The wheel described here turns a toy aircraft's rotor shaft from a small motor, 7 to 1. Datum: the shaft's axis, and z up from the lower face of the teeth.

- Pinion (nylon): 7 teeth, module 0.3, 20°, profile shift +0.5, tip 2.94 mm across, at 8.375 mm centres (±0.05), from z -0.8 to 2.3.
- Shaft: 1.8 mm acetal, from z -5.2 up, with a flat 0.55 mm from the axis that ends in a shoulder at z 1.7. Two opposite notches, a quarter turn from the flat, leave a 1.1 mm core from z -4.1 to -2.6.
- A bearing face at z 2.5 takes the lift, 0.20 N, from the hub. The wheel rises up to 0.8 mm to meet it.
- A shell edge below: keep within radius 7.2 at z 0 and 7.7 at z 0.5.
- Torque up to 4.4 mN m; 5,200 rpm.
- Pushed on from below by hand, without glue.
- 600,000 a year.

Seven to one on a 7-tooth pinion means 49 teeth. A shift of -0.5 balances the pinion's +0.5, so the pair runs at almost the standard centres. The teeth are thinned by 0.13 mm for backlash. At 4.4 mN m they carry 4.4 / 7.35 = 0.6 N, which a 1.2 mm face in moulded acetal takes easily.

The wheel is 15 mm across. A 45° bevel cuts the lower corner back to radius 7.0 and clears the shell's edge. Inside the rim the web is only 0.8 mm, with five 3 mm holes to save weight.

The bore is 1.77 mm, 0.03 tight on the shaft, and its flat carries the torque. Below the teeth, two fingers 4 mm long end in barbs that spring into the shaft's notches, so the wheel goes on with one push. The hub stands up to z 1.7 and rubs on the bearing in flight.

The model, in CadQuery:

```python
"""Gear."""

import math
import cadquery as cq

LEAD_IN, POINT = 0.3, 35  # length and angle of the lead-in at the bore's mouth
PLAY = 0.2
PIN_DRAFT = 1
SHAFT_D = 1.8
COLLAR_BORE = SHAFT_D + PLAY
MODULE = 0.3
GEAR_TEETH = 49
PRESSURE_ANGLE = 20
GEAR_FORM = (-0.5, 1.05, 1.35, -0.13)
GEAR_FACE = 1.2
GEAR_WEB = 0.8
GEAR_RIM_D = 12
GEAR_HUB_D = 3.6
GEAR_HUB = (-4, 1.7)
GEAR_TIGHT = 0.03
GEAR_BEVEL = 0.5  # under the teeth, to clear the shell's edge below
BEVEL_R = MODULE * (GEAR_TEETH / 2 + GEAR_FORM[0] + GEAR_FORM[1]) - GEAR_BEVEL
FINGER_W, FINGER_GAP, BARB_RAMP, BARB_LAND = 2, 1.2, 0.9, 0.3  # two fingers under the gear snap into the shaft's notches
GEAR_HOLES, GEAR_HOLE_D, GEAR_HOLE_R = 5, 3, 3.9
SHAFT_FLAT = 0.55
SHAFT_NECK = 1.1


def slope(degrees):
    return math.tan(math.radians(degrees))


def flatted(workplane, radius, flat):
    """A circle with a flat on +x."""
    y = math.sqrt(radius**2 - flat**2)
    return workplane.moveTo(flat, -y).threePointArc((-radius, 0), (flat, y)).close()


def toothed(teeth, shift, addendum, dedendum, thicker):
    """An involute wheel with a tooth on +x."""
    pitch, angle = MODULE * teeth / 2, math.radians(PRESSURE_ANGLE)
    base, root, tip = pitch * math.cos(angle), pitch + MODULE * (shift - dedendum), pitch + MODULE * (shift + addendum)
    involute = lambda a: math.tan(a) - a
    half = lambda r: (MODULE * (math.pi / 2 + 2 * shift * math.tan(angle)) + thicker) / (2 * pitch) + involute(angle) - involute(math.acos(min(base / r, 1)))
    point = lambda r, a: (r * math.cos(a), r * math.sin(a))
    start, step = max(base, root), 2 * math.pi / teeth
    middle = (start + tip) / 2
    wheel = cq.Workplane("XY").moveTo(*point(root, -half(root)))
    for k in range(teeth):
        a = k * step
        if root < start:
            wheel = wheel.lineTo(*point(start, a - half(start)))
        wheel = (
            wheel.threePointArc(point(middle, a - half(middle)), point(tip, a - half(tip)))
            .lineTo(*point(tip, a + half(tip)))
            .threePointArc(point(middle, a + half(middle)), point(start, a + half(start)))
        )
        if root < start:
            wheel = wheel.lineTo(*point(root, a + half(root)))
        wheel = wheel.lineTo(*point(root, (k + 1) * step - half(root)))
    return wheel.close()


def gear_bore():
    """A tight bore with a flat and a lead-in, which narrows to a barb on each finger."""
    land, mouth = GEAR_HUB[0] + BARB_LAND, GEAR_HUB[1] - LEAD_IN
    radius, spread = (SHAFT_D - GEAR_TIGHT) / 2, LEAD_IN * slope(POINT)
    bore = flatted(cq.Workplane("XY", origin=(0, 0, land)), radius, SHAFT_FLAT).extrude(mouth - land)
    lead_in = flatted(cq.Workplane("XY", origin=(0, 0, mouth)), radius, SHAFT_FLAT).workplane(offset=LEAD_IN)
    bore = bore.union(flatted(lead_in, radius + spread, SHAFT_FLAT + spread).loft(ruled=True))
    for way in (1, -1):
        barb = (
            cq.Workplane("YZ")
            .polyline([(way * SHAFT_NECK / 2, land), (way * COLLAR_BORE / 2, land), (way * COLLAR_BORE / 2, land + BARB_RAMP)])
            .close()
            .extrude(SHAFT_D, both=True)
        )
        bore = bore.cut(barb)
    return bore


bevel = cq.Workplane(obj=cq.Solid.makeCone(BEVEL_R, BEVEL_R + GEAR_FACE, GEAR_FACE))
recess = cq.Workplane("XY", origin=(0, 0, GEAR_WEB)).circle(GEAR_RIM_D / 2).extrude(GEAR_FACE)
hub = cq.Workplane("XY").circle(GEAR_HUB_D / 2).extrude(GEAR_HUB[1])

finger_profile = (
    cq.Sketch()
    .rect(FINGER_W, GEAR_HUB_D)
    .vertices()
    .fillet(FINGER_W / 4)
    .reset()
    .rect(FINGER_W, FINGER_GAP + 2 * GEAR_HUB[0] * slope(PIN_DRAFT), mode="s")
)
fingers = (
    cq.Workplane(cq.Plane((0, 0, 0), (1, 0, 0), (0, 0, -1)))
    .placeSketch(finger_profile)
    .extrude(-GEAR_HUB[0], taper=PIN_DRAFT)
)

result = (
    toothed(GEAR_TEETH, *GEAR_FORM)
    .extrude(GEAR_FACE)
    .intersect(bevel)
    .cut(recess)
    .union(hub)
    .union(fingers)
    .cut(gear_bore())
    .polarArray(GEAR_HOLE_R, 0, 360, GEAR_HOLES)
    .circle(GEAR_HOLE_D / 2)
    .cutThruAll()
)
```
